On a pool lift, a levelling link keeps the seat upright by holding this piece, which stands on top of the seat's hanging pole. From the pole's pivot axis, the link's 10 mm bolt lies 62 mm up and 50 mm to the side away from the pool. The same piece must also serve a chair that is hung facing the other way, which puts the bolt 50 mm to the other side. The pole ends in a level steel cap, 48 mm square, whose top is 33 mm above the axis. The link's mid-plane runs 16 mm from the face against which its spacer is clamped. If a rider of 1,560 N sits 200 mm off centre, the link pulls or pushes upright with 6.2 kN. The surroundings are wet and chlorinated; 2,000 a year are needed.

Two bolt positions, mirrored about the pole, give a symmetrical plate: a band 44 mm high and 144 mm long that narrows to a 48 mm foot on the cap. Only one of the 10.2 mm holes is used at a time. Each has 16.9 mm of metal round it.

The plate is 10 mm 304, laser cut, welded to the cap and powder coated. Its foot is the critical section. The link's 6.2 kN at 50 mm bends it in its plane with 81 MPa. The link also runs 21 mm from the plate's middle, which bends the foot across its thickness with 164 MPa. With the direct load, one corner reaches about 260 MPa, above the yield of some 210.

I accept this local yielding for a rider on the very edge of the seat, since the full section bears an estimated 1.6 times that load. The weld beads help, but a proof test has to confirm it.

The part in OpenSCAD (millimetres):

```openscad
// Head plate. The second hole takes the link when the lift is set up for the other hand.

$fn = 96;

PLATE = 10;
SHEET = 5;
LINK_OFFSET = [-50, 62];
M10_HOLE = 10.2;
POLE_NOSE = 28;
POLE_CAP = 48;
HEAD_R = 22;

function polar(centre, r, angle) = centre + r * [cos(angle), sin(angle)];

reach = -LINK_OFFSET[0];
high = LINK_OFFSET[1];
foot = POLE_NOSE + SHEET;

module head() {
    hull()
        for (x = [-reach, reach])
            translate([x, high]) circle(r = HEAD_R);
}

module plate() {
    linear_extrude(height = PLATE)
        difference() {
            union() {
                polygon([
                    [-POLE_CAP / 2, foot],
                    [POLE_CAP / 2, foot],
                    polar([reach, high], HEAD_R, -75),
                    polar([-reach, high], HEAD_R, -105)
                ]);
                head();
            }
            for (x = [-reach, reach])
                translate([x, high]) circle(d = M10_HOLE);
        }
}

plate();
```
